This is the left wall of a saw's closed 380 V box, and carries its sockets and switches. Positions are back from the box's front wall and up from its deck. Centres: 63 A inlet (62 mm body) 83, 69; socket (42 mm) 50, 186; breaker (54 × 82 mm) 52, 279; 22 mm stop, key and reset switches 130 back, 186, 249 and 299 up; 12 mm aerial 150, 139; M6 earth stud 105, 324. About their centres, the inlet has four M5 screws, 77 mm apart along the box and 85 mm in height, the socket four M4 in a square of 47 mm, and the breaker two M4, one 100 mm above the other. The front wall offers M5 studs 134 and 234 up, and the deck M6 threads 60 and 155 back, all 23 mm inboard of the panel's outer face. The front wall's own foot runs 33 mm back along the deck and ends at the panel's inner face; its top flange runs 23 mm back, above the panel. The box's walls are bedded on sealant. A gasketed lid closes top and back, 350 up and 176 back. Its M6 screws lie 14 mm outboard of the panel's outer face: one on top, 105 back, two behind, 154 and 309 up. The outer cover is 54 mm outboard. Plugs pull with 300 N; spray reaches the face. 200 a year.

The panel meets a neighbour along all four edges, so it has a flange on each. Those at the front and foot turn inward, 36 mm over all, which puts their fixings inside the dry box. Those at the top and back turn outward, 26 mm over all. They give the lid's gasket a flat land, and their three M6 threads lie outside the opening.

Sheet of 3 mm S235 leaves three turns of thread for an M6 lid screw and, with its edges flanged, stays stiff when a tight plug is pulled. Thinner sheet would need nuts behind the lands. A small tongue carries the wall down to the deck at the lower front corner, beside the front wall's foot. It doesn't seal the box: notches of 7 × 7 mm stay open at both lower corners and the upper back one, with a 3 mm slit behind the tongue and a slot 4 mm high and 24 mm long under the front wall's top flange. Sealant must fill them all as the panel is fitted, or spray reaches the 380 V parts.

The face is cut for each device: 64 and 44 mm for inlet and socket, 55 × 83 mm for the breaker, 22.4 mm for the switches. Laser cutting puts them all in one blank. The lid's threads are drilled and tapped after bending, so bending errors don't shift them. Powder coating follows, with the earth seat masked and the three threads plugged.

CAD program (FreeCAD, mm):

```python
"""Connector panel, in the machine's coordinates: x points outboard, y back and z up. The brief's datums are the front wall's back face at y = 395 and the deck's top at z = 426; the panel's outer face is x = 335."""

import FreeCAD as App
import Part
from FreeCAD import Vector

CLEAR = {3: 3.2, 4: 4.5, 5: 5.5, 6: 6.6, 8: 9, 10: 11, 12: 13.5, 16: 17.5}
deck_z, deck_t = 420, 6
deck_top = deck_z + deck_t
panel_t, partition_y, panel_x, lip, land = 3, 392, 332, 36, 26  # the lands are the flanges under the lid
partition_face = partition_y + panel_t
panel_face = panel_x + panel_t
cabinet_top = 776
cabinet_back = 571
cabinet_left = panel_x + land
lid_x = cabinet_left - 9
lid_top_screws = [(lid_x, 500)]
lid_side_screws = [(lid_x, z) for z in (580, 735)]
panel_feet = [(312, y) for y in (455, 550)]
panel_screws = [(312, z) for z in (560, 660)]
panel_earth = (500, 750)
inlet_at, socket_at, breaker_at, stop_at, key_at, reset_at, aerial_at = (478, 495), (445, 612), (447, 705), (525, 612), (525, 675), (525, 725), (545, 565)


def folded(a, b, c, t, r, run):
    """A sheet bent square at b, extruded along run: a, b and c lie on its outer face, t is its thickness and r the inner radius."""
    u, v = (a - b).normalize(), (c - b).normalize()
    middle = (u + v).normalize()
    centre = b + (u + v) * (r + t)
    outer = [centre - way * (r + t) for way in (v, middle, u)]
    inner = [centre - way * r for way in (u, middle, v)]
    a_in, c_in = a + v * t, c + u * t
    edges = [
        Part.LineSegment(a, outer[0]).toShape(),
        Part.Arc(*outer).toShape(),
        Part.LineSegment(outer[2], c).toShape(),
        Part.LineSegment(c, c_in).toShape(),
        Part.LineSegment(c_in, inner[0]).toShape(),
        Part.Arc(*inner).toShape(),
        Part.LineSegment(inner[2], a_in).toShape(),
        Part.LineSegment(a_in, a).toShape(),
    ]
    return Part.Face(Part.Wire(edges)).extrude(run)


def square_of(w, h):
    return [(i * w / 2, j * h / 2) for i in (-1, 1) for j in (-1, 1)]


def around(centre, spots):
    return [(centre[0] + u, centre[1] + v) for u, v in spots]


def drilled(d, places, depth, way):
    """Holes that run from each place along way."""
    return [Part.makeCylinder(d / 2, depth, place, way) for place in places]


wall_from, wall_to = deck_top + 2 * panel_t + 1, cabinet_top - 2 * panel_t - 1  # between the bends of foot and top
land_from, land_to = partition_y + land + 1, cabinet_back - 2 * panel_t - 1
inlet_screws, socket_screws, breaker_screws = around(inlet_at, square_of(77, 85)), around(socket_at, square_of(47, 47)), around(breaker_at, [(0, -50), (0, 50)])
breaker_size = (54, 82)
inward, forward, down = Vector(-1, 0, 0), Vector(0, -1, 0), Vector(0, 0, -1)

front = folded(
    Vector(panel_face - lip, partition_face, wall_from),
    Vector(panel_face, partition_face, wall_from),
    Vector(panel_face, land_to, wall_from),
    panel_t, panel_t, Vector(0, 0, wall_to - wall_from))
back = folded(
    Vector(panel_x, land_from, wall_from),
    Vector(panel_x, cabinet_back, wall_from),
    Vector(cabinet_left, cabinet_back, wall_from),
    panel_t, panel_t, Vector(0, 0, wall_to - wall_from))
foot_from = partition_y + lip + 4
foot = folded(
    Vector(panel_face - lip, foot_from, deck_top),
    Vector(panel_face, foot_from, deck_top),
    Vector(panel_face, foot_from, wall_to),
    panel_t, panel_t, Vector(0, land_to - foot_from, 0))
top = folded(
    Vector(panel_x, land_from, wall_from),
    Vector(panel_x, land_from, cabinet_top),
    Vector(cabinet_left, land_from, cabinet_top),
    panel_t, panel_t, Vector(0, land_to - land_from, 0))
tongue = Part.makeBox(
    panel_t, partition_y + lip + 1 - (partition_face + 7), wall_to - deck_top,
    Vector(panel_x, partition_face + 7, deck_top))  # tongue beside the front wall's foot; sealant fills the gaps round it
part = front.multiFuse([back, foot, top, tongue]).removeSplitter()

holes = drilled(6, [Vector(x, y, cabinet_top) for x, y in lid_top_screws], panel_t, down)
holes += drilled(6, [Vector(x, cabinet_back, z) for x, z in lid_side_screws], panel_t, forward)
for d, spots in ((64, [inlet_at]), (44, [socket_at]), (22.4, [stop_at, key_at, reset_at]), (12.4, [aerial_at]), (CLEAR[5], inlet_screws), (CLEAR[4], socket_screws + breaker_screws),
                 (CLEAR[6], [panel_earth])):
    holes += drilled(d, [Vector(panel_face, y, z) for y, z in spots], panel_t, inward)
breaker_w, breaker_h = breaker_size[0] + 1, breaker_size[1] + 1
holes.append(Part.makeBox(
    panel_t, breaker_w, breaker_h,
    Vector(panel_x, breaker_at[0] - breaker_w / 2, breaker_at[1] - breaker_h / 2)))
holes += drilled(CLEAR[5], [Vector(x, partition_face + panel_t, z) for x, z in panel_screws], panel_t, forward)
holes += drilled(CLEAR[6], [Vector(x, y, deck_top + panel_t) for x, y in panel_feet], panel_t, down)

result = part.cut(holes).removeSplitter()
Part.show(result)
```
